Stacked 38 mm long, these sheets form the rotor core of a ten-pole servo motor that gives 14.3 N m at peak and runs to 3,000 rpm. The stack is pressed on a knurled shaft 32.1 mm across. It carries two rows of ten magnets, each 18 mm wide with an inner face of 31.5 mm radius, glued on at 36 degree spacing; the second row is turned 3 degrees from the first. The rotor should be light, as the motor starts and stops often. 10,000 motors are needed a year.

Half-millimetre M400-50A strip, coated with bonding varnish, is pierced and blanked; 76 sheets make the 38 mm. The bore is 32.0, which leaves 0.1 mm of press on the knurl.

The outside is 63 mm, to match the magnets. Ten pips, 1.2 mm wide and 0.6 mm high, stand between them. The magnets leave about 1.5 mm there, so the pips space them without a gluing fixture. One sheet serves both rows, as half the stack is simply turned 3 degrees.

Ten 8 mm holes at R23.5 take out 22% of the sheet. They lie on the magnets' centrelines, where the flux divides to either side. Between poles, where it crosses to the next magnet, the full 15.5 mm from bore to rim is left. Over each hole 4 mm remains to back the magnet.

The part in build123d (millimetres):

```python
"""Rotor lamination."""

from build123d import *

LAMINATION = 0.5
POLES = 10
CORE_D, CORE_BORE, CORE_HOLE, CORE_HOLE_R, CORE_PIP = 63, 32, 8, 23.5, (0.6, 1.2)

with BuildPart() as lamination:
    with BuildSketch():
        Circle(CORE_D / 2)
        with PolarLocations(CORE_D / 2, POLES, 180 / POLES):  # pips that space the magnets
            RectangleRounded(2 * CORE_PIP[0], CORE_PIP[1], 0.3)
        Circle(CORE_BORE / 2, mode=Mode.SUBTRACT)
        with PolarLocations(CORE_HOLE_R, POLES):
            Circle(CORE_HOLE / 2, mode=Mode.SUBTRACT)
    extrude(amount=LAMINATION)

result = lamination.part
```
